- Lies between a machine base and the foot of a bearing support, and brings the bearing to the height of a spindle at the other end.
- The height error is known only at assembly. The nominal gap is 4 mm.
- Foot and base land: 55 × 300 mm, both flat.
- Four M10 screws pass through, 139 mm either side of the middle, 14.5 and 40.5 mm from one long edge.
- The support is shifted sideways by up to 1 mm while it is lined up.
- Carries 2.7 kN plus the screws' clamping force; coolant around it.
- 300 a year.

The thickness has to be right to a few hundredths, and it differs from one table to the next. A single ground plate does that better than a stack of shims, which would be springy under the screws. One plate under the whole foot also keeps both ends at the same height.

It is laser cut from 5 mm S235 and stays that thick until the gap has been measured, so the fitter has metal to take off. Both faces are then ground to bring it to the gap, nominally 4 mm; a plate ground to 4 mm beforehand could not fill a larger one. The outline follows the 55 × 300 foot.

The screw holes are 11 mm slots, open at the ends. Their closed ends leave 1 mm beside each screw, so the plate can move with the support.

The model, in OpenSCAD:

```openscad
// Support spacer, drawn at its nominal thickness.
// x = 0 lies 154 mm outside one long edge, y = 0 is the middle of the length, z = 0 the underside.

$fn = 96;

base_right = 209;
base_half = 150;
support_left = 154;
spacer_t = 4;
foot_x = [168.5, 194.5];
foot_y = 139;
foot_slot = 11;
eps = 0.01;

module foot_slots() {
    for (x = foot_x, s = [-1, 1])
        translate([x, s * base_half])
            hull()
                for (e = [-1, 1])
                    translate([0, e * (base_half - foot_y + 0.5)])
                        circle(d = foot_slot);
}

difference() {
    translate([support_left, -base_half, 0])
        cube([base_right - support_left, 2 * base_half, spacer_t]);
    translate([0, 0, -eps])
        linear_extrude(spacer_t + 2 * eps)
            foot_slots();
}
```
